The saw unit of a timber grapple weighs about 110 kg and hangs under the grapple's floor. This part joins the two, and the saw must come off as one unit.

Datum is the saw's sprocket axis, x along the bar at rest, y to the rear. From below come two upright ribs, 15 mm thick, at x = 285 to 300 and 590 to 605; their top edges run from y = -50 to 275. Above are four spacers, 65 mm across, for M16 screws at x = 335 and 545, y = 25 and 200. The screws are put in from below. Two 14 mm hoses and two thin cables come down through a 90 × 50 mm opening in the floor, centred at x = 440, y = 223. Swinging the bar twists the joint with 860 Nm at either end of its travel and up to 1,200 Nm midway. Build rate: 25 a year.

A flat plate on top of the ribs does the whole job. It is S355, 15 mm thick like the ribs, laser-cut and welded to them.

It measures 350 × 330 mm. At each side it stands 15 mm out past the ribs, and 5 mm at the front, which leaves a ledge for fillet welds. The screws sit 35 and 45 mm from the ribs' inner faces. That is close enough for the load to go almost straight into the ribs, and leaves room for the screw heads and a key.

The four holes are 17.5 mm, so the saw can be lined up with the grapple's threads. The twist of 1,200 Nm across screws 210 mm apart is only about 6 kN, which M16 carries by friction.

The hose opening repeats the floor's 90 × 50 mm, with 20 mm corners that a rubber edge trim can follow. Behind it 27 mm of plate is left.

The laser leaves the opening's rims sharp on both faces, and they would chafe the hoses. Both rims are therefore rounded to 2 mm, and the opening is lined with rubber edge trim, glued in after painting; a trim 2.5 mm thick leaves 85 × 45 mm, which is ample for two 14 mm hoses and two thin cables.

The part in build123d (millimetres):

```python
"""Saw mount."""

import math
from build123d import *

TRIM_R = 20
EDGE_R = 2  # on both rims of the hose opening
CLEAR = {4: 4.5, 5: 5.5, 6: 6.6, 8: 9, 10: 11, 12: 13.5, 16: 17.5}  # clearance holes
SAW_AT = (-375, -68, -490)
RIB_X = (285, 590)
MOUNT_T = 15
SAW_BACK = 275
SAW_BOLTS = [(x, y) for x in (335, 545) for y in (25, 200)]
HEAD_OPENING, HEAD_HOSES = (90, 50), (65, 155)  # in the frame's floor


def chain(items, closed):
    """Lines and arcs through corners (x, y), rounded corners (x, y, radius) and ears."""
    items = [(*item, 0, 0)[:4] for item in items]
    lines = []
    for a, b in zip(items, items[1:] + items[:closed]):
        span = Vector(b[0] - a[0], b[1] - a[1])
        way = span.normalized().rotate(Axis.Z, -math.degrees(math.asin((b[3] - a[3]) / span.length)))
        out = Vector(way.Y, -way.X)
        lines.append([Vector(a[:2]) + out * a[3], Vector(b[:2]) + out * b[3], way])
    arcs = [None] * len(lines)
    for k in range(not closed, len(lines)):
        x, y, corner, radius = items[k]
        before, after = lines[k - 1], lines[k]
        if corner:
            cut = corner * math.tan(math.radians(before[2].get_angle(after[2])) / 2)
            before[1], after[0] = Vector(x, y) - before[2] * cut, Vector(x, y) + after[2] * cut
        if corner or radius:
            arcs[k] = Edge.make_tangent_arc(before[1], before[2], after[0])
    return [edge for arc, line in zip(arcs, lines) for edge in (arc, Edge.make_line(line[0], line[1])) if edge]


def outline(*items):
    """A face whose outline runs anticlockwise through corners and ears."""
    return Face(Wire(chain(items, True)))


def holes(d, *places):
    """Round holes in the open sketch."""
    with Locations(*places):
        Circle(d / 2, mode=Mode.SUBTRACT)


with BuildPart() as piece:
    with BuildSketch():
        add(outline((RIB_X[0] - 15, -55, 15), (RIB_X[1] + 30, -55, 15), (RIB_X[1] + 30, SAW_BACK, 15), (RIB_X[0] - 15, SAW_BACK, 15)))
        holes(CLEAR[16], *SAW_BOLTS)
        with Locations((HEAD_HOSES[0] - SAW_AT[0], HEAD_HOSES[1] - SAW_AT[1])):
            RectangleRounded(*HEAD_OPENING, TRIM_R, mode=Mode.SUBTRACT)
    extrude(amount=MOUNT_T)
    # The hose opening has the longest rim in each face; it is lined with rubber edge trim after painting
    rims = [max(face.inner_wires(), key=lambda wire: wire.length) for face in piece.faces().filter_by(Axis.Z)]
    fillet([edge for rim in rims for edge in rim.edges()], EDGE_R)

result = piece.part
```
